When the door of an outdoor control cabinet is opened, a switch blocks remote commands. This part holds that switch inside the cabinet, beside the door's edge.

- Switch: M12 × 1 threaded neck 22 mm long, on a body 49 × 17.5 mm, upright. A nut 17 mm across flats and 4 mm thick clamps it. Datum: the neck's axis, which points at the door.
- Cabinet side wall: 3 mm steel, inner face 35 mm from the axis.
- The switch's body begins 3 mm behind the wall's front edge. Only neck and nut may stand in front of that edge, as the door's seal closes there.
- Load: up to 20 N along the axis.
- 60 a year.

The switch's body and the wall's front edge leave exactly 3 mm between them, so the tab is 3 mm sheet set flush with the edge. That is also the wall's thickness, which makes the weld easy, and S235 matches it.

The tab reaches 35 mm from the wall to the axis and 20 mm beyond, 55 in all. The nut's corners need 10 mm, so there is margin for a spanner to bear on. It is 40 mm high. With 20 N on the switch the root sees 20 × 35 / 60 = 12 MPa, and the tab gives by less than 0.02 mm, so the switching point stays put.

A 12.5 mm hole passes the neck with play for alignment. The two free corners have 8 mm radii, since hands work near them. It is a flat cut piece, welded in and painted with the cabinet.

CAD program (build123d, mm):

```python
"""Door switch tab."""

from build123d import *

CABINET_W = 530
CABINET_T = 3
SWITCH_HOLE = 12.5
DOOR_SWITCH_AT, DOOR_SWITCH_TAB = (227, -250), (55, 40)
CUT = Mode.SUBTRACT


def outline(corners, plane=Plane.XY):
    """A sketch through corners (u, v) or (u, v, radius)."""
    points, arcs = [Vector(c[:2]) for c in corners], []
    for corner, before, p, after in zip(corners, points[-1:] + points, points, points[1:] + points):
        if r := sum(corner[2:]):
            a, b = (before - p).normalized(), (after - p).normalized()
            sine, cosine = (a - b).length / 2, (a + b).length / 2
            arcs.append((p + a * (r * cosine / sine), p + (a + b).normalized() * (r / sine - r), p + b * (r * cosine / sine)))
        else:
            arcs.append((p,))
    lines = [Edge.make_line(a[-1], b[0]) for a, b in zip(arcs, arcs[1:] + arcs) if (a[-1] - b[0]).length > 1e-6]
    with BuildSketch(plane) as sketch:
        make_face(lines + [Edge.make_three_point_arc(*arc) for arc in arcs if len(arc) == 3])
    return sketch.sketch


def prism(corners, span, plane=Plane.XY, mode=Mode.ADD):
    extrude(outline(corners, plane.offset(span[0])), span[1] - span[0], dir=plane.z_dir, mode=mode)


def boss(d, span, at=((0, 0),), axis="z", mode=Mode.ADD):
    """Cylinders over a span of the axis; at gives the two other coordinates in the order x, y, z."""
    k = "xyz".index(axis)
    with Locations(*[(*p[:k], sum(span) / 2, *p[k:]) for p in at]):
        Cylinder(d / 2, abs(span[1] - span[0]), rotation=((0, 90, 0), (90, 0, 0), (0, 0, 0))[k], mode=mode)


def bore(d, span, at=((0, 0),), axis="z"):
    boss(d, span, at, axis, CUT)


def plate(corners, t, *holes):
    """A flat piece on z = 0; each of holes is (diameter, places)."""
    with BuildPart() as part:
        prism(corners, (0, t))
        for d, places in holes:
            bore(d, (0, t), places)
    return part.part


w, h = DOOR_SWITCH_TAB
wall = CABINET_W / 2 - CABINET_T - DOOR_SWITCH_AT[0]

result = plate([(wall, -h / 2), (wall, h / 2), (wall - w, h / 2, 8), (wall - w, -h / 2, 8)], CABINET_T, (SWITCH_HOLE, [(0, 0)]))
```
